- Closes the left side of a transfer cart and holds its operator panel. One per cart, 40 a year.
- Datum: middle of the cart's length y = 0, floor z = 0, mm.
- End plates' inner faces: y ±1092. Top of chassis: z 450. Keep at least 60 off the floor.
- Wheels, 400 in diameter, turn at y ±790, z 200 and stand out through this side. The front pair also moves 15 up and down. Wheels come off sideways.
- Panel: 540 × 245, centred at y 0, z 252, on four M6 screws at ±260 and ±112.5 from its centre. Behind it is an open box, 500 × 205 outside with 3 walls.
- Loads: the panel, about 5 kg, and hands pressing on it. Wheel and lift forces go through other walls.
- Seen and touched daily in a dusty hall.

Nothing heavy hangs here, so the plate's job is to be flat, stiff and clear of the wheels. 8 mm S355 does this and still gives the M6 panel screws a full thread. The blank is laser-cut, drilled and tapped in a jig, welded in and painted with the frame. Its open edges are broken by hand, because people brush past them.

The wheel arches have a radius of 225. That leaves 25 round a wheel at rest, and 10 at the front when the wheel has risen 15. Below the axle the arch runs straight down and is open, so a wheel can be drawn off sideways.

The panel opening is 484 × 189. It is 5 smaller per side than the inside of the box behind it, so the box's rim lands on solid plate. The screws sit 10 outside the box.

Two 8 mm holes lie at y ±490, z 230.

CAD program (CadQuery, mm):

```python
"""Side plate left, drawn lying flat: x here is the cart's y, y is the height z above the floor, and z runs inward from the plate's outer face."""

import cadquery as cq

LENGTH = 2200
TOP = 450
SKIRT = 65
SKIN = 8
OUT_Y = LENGTH / 2
IN_Y = OUT_Y - SKIN
ARCH_R = 225
SIDE_HOLE, SIDE_HOLES = 8, [(side * 490, 230) for side in (-1, 1)]
PANEL = (540, 245)
PANEL_Z = 252
PANEL_SCREWS = [(s * (PANEL[0] / 2 - 10), t * (PANEL[1] / 2 - 10)) for s in (-1, 1) for t in (-1, 1)]
WHEEL_R = 200
WHEEL_Y = 790


def side_outline():
    return (
        cq.Workplane("XY")
        .moveTo(-IN_Y, SKIRT)
        .lineTo(-WHEEL_Y - ARCH_R, SKIRT)
        .lineTo(-WHEEL_Y - ARCH_R, WHEEL_R)
        .threePointArc((-WHEEL_Y, WHEEL_R + ARCH_R), (-WHEEL_Y + ARCH_R, WHEEL_R))
        .lineTo(-WHEEL_Y + ARCH_R, SKIRT)
        .lineTo(WHEEL_Y - ARCH_R, SKIRT)
        .lineTo(WHEEL_Y - ARCH_R, WHEEL_R)
        .threePointArc((WHEEL_Y, WHEEL_R + ARCH_R), (WHEEL_Y + ARCH_R, WHEEL_R))
        .lineTo(WHEEL_Y + ARCH_R, SKIRT)
        .lineTo(IN_Y, SKIRT)
        .lineTo(IN_Y, TOP)
        .lineTo(-IN_Y, TOP)
        .close()
    )


def make_side_plate_left():
    opening = (
        cq.Workplane("XY")
        .center(0, PANEL_Z)
        .rect(PANEL[0] - 56, PANEL[1] - 56)
        .extrude(SKIN)
        .edges("|Z")
        .fillet(8)
    )
    return (
        side_outline()
        .extrude(SKIN)
        .cut(opening)
        .faces(">Z")
        .workplane(origin=(0, 0, 0))
        .pushPoints(SIDE_HOLES)
        .hole(SIDE_HOLE)
        .faces(">Z")
        .workplane(origin=(0, PANEL_Z, 0))
        .pushPoints(PANEL_SCREWS)
        .hole(6)
    )


result = make_side_plate_left()
```
